A ball-spline shaft turns the tool of a robot from inside an air cylinder. No seal can run on its ball tracks, so we need a piece that gives its upper end a round running surface. The shaft's end is ground to 8 mm and cross-drilled 4 mm.

Measured down from the universal joint's centre: the joint's hub has a 12 mm bore from 15 to 28, with a 4 mm pin across it at 22.5 that also passes through the shaft. A 6001 bearing (12 x 28 x 8) has its top at 35.3. A rubber pressure seal, 12 x 20 x 5, lies from 47 to 52 and holds 5 bar. Torque peaks at 5.5 Nm, speed at 600 rpm. The piece goes in from above, through bearing and seal. Yearly need: 25.

The piece is a sleeve, 37 mm long, with an 8 mm bore that is bonded over the shaft's end; the bond also stops air from creeping through. The 4 mm pin passes through hub, sleeve and shaft together, so the drive torque goes straight to the shaft.

A 12 mm stub fills the hub. Below it, a 16 mm collar fits between the hub's end and the bearing and sits on the inner ring. Under the collar one diameter, 11.98 mm, serves both bearing and seal, so one plunge of the grinding wheel finishes both; a narrow groove at the collar lets the wheel run out. That leaves 0.02 mm of play in the bearing, so its inner ring is bonded to the track with retaining compound; loose, it would creep and wear its seat. The lower end is tapered so that it enters the seal without cutting the lip.

I turn it from 420 stainless, because that can be hardened: a lip seal wears a groove into soft steel. Only the track below the collar is induction-hardened.

The model, in FreeCAD:

```python
"""Spline journal. Bonded over the spline's end. Its stub is pinned in the upper joint; below its collar it runs in the head's bearing and seal, on a hardened and ground track."""

import FreeCAD as App
import Part
from FreeCAD import Vector

UP = Vector(0, 0, 1)
WEST = Vector(-1, 0, 0)
LEAD_IN, MOUTH = 0.5, 0.3  # chamfers on seats and spigots, and on reamed holes
SLIP, RUN = 0.02, 0.04  # taken off a shaft that is slid in, or that runs

YOKE_FLOOR = 15
YOKE_HUB = 28
YOKE_BORE = 12
YOKE_PIN = 4
YOKE_PIN_Z = 22.5
HEAD_FLOOR = -32
HEAD_BEARING_BORE = 12
BEARING_COLLAR = 16
CLIP_GROOVE_W = 1.3
HEAD_BEARING_Z = HEAD_FLOOR - 2 - CLIP_GROOVE_W
HEAD_SEAL_W = 5
HEAD_SEAL_Z = -47
SPLINE_END = 8
JOURNAL_TOP, JOURNAL_END = -YOKE_FLOOR - LEAD_IN, HEAD_SEAL_Z - HEAD_SEAL_W - LEAD_IN
SEAL_RAMP, WHEEL_RELIEF, WHEEL_UNDERCUT = 1.5, 0.9, 0.5  # a seal's lead-in; the groove in which a grinding wheel runs out


def turned(profile):
    """Revolves (radius, z) points about Z."""
    points = [Vector(r, 0, z) for r, z in profile]
    section = Part.Face(Part.makePolygon(points + points[:1]))
    return section.revolve(Vector(0, 0, 0), UP, 360)


def peg(d, at, along, length):
    return Part.makeCylinder(d / 2, length, at, along)


def mouth(d, at, along, size):
    return Part.makeCone(d / 2 + size, d / 2, size, at, along)


def seal_track(d, shoulder, end):
    """A ground neck below a shoulder: relief groove, track and lead-in."""
    root = (d - WHEEL_UNDERCUT) / 2
    return [
        (root, shoulder),
        (root, shoulder - WHEEL_RELIEF),
        (d / 2, shoulder - WHEEL_RELIEF),
        (d / 2, end + SEAL_RAMP),
        (d / 2 - LEAD_IN, end),
    ]


_stub = (YOKE_BORE - RUN) / 2
JOURNAL_STUB = [(_stub - LEAD_IN, JOURNAL_TOP), (_stub, JOURNAL_TOP - LEAD_IN), (_stub, -YOKE_HUB), (BEARING_COLLAR / 2, -YOKE_HUB)]
JOURNAL_TRACK = seal_track(HEAD_BEARING_BORE - SLIP, HEAD_BEARING_Z, JOURNAL_END)

part = turned([(0, JOURNAL_TOP), *JOURNAL_STUB, (BEARING_COLLAR / 2, HEAD_BEARING_Z), *JOURNAL_TRACK, (0, JOURNAL_END)])
part = part.cut(peg(SPLINE_END, Vector(0, 0, JOURNAL_END), UP, JOURNAL_TOP - JOURNAL_END))
part = part.cut(mouth(SPLINE_END, Vector(0, 0, JOURNAL_END), UP, MOUTH))
part = part.cut(peg(YOKE_PIN, Vector(YOKE_BORE / 2, 0, -YOKE_PIN_Z), WEST, YOKE_BORE))

result = part.removeSplitter()
Part.show(result)
```
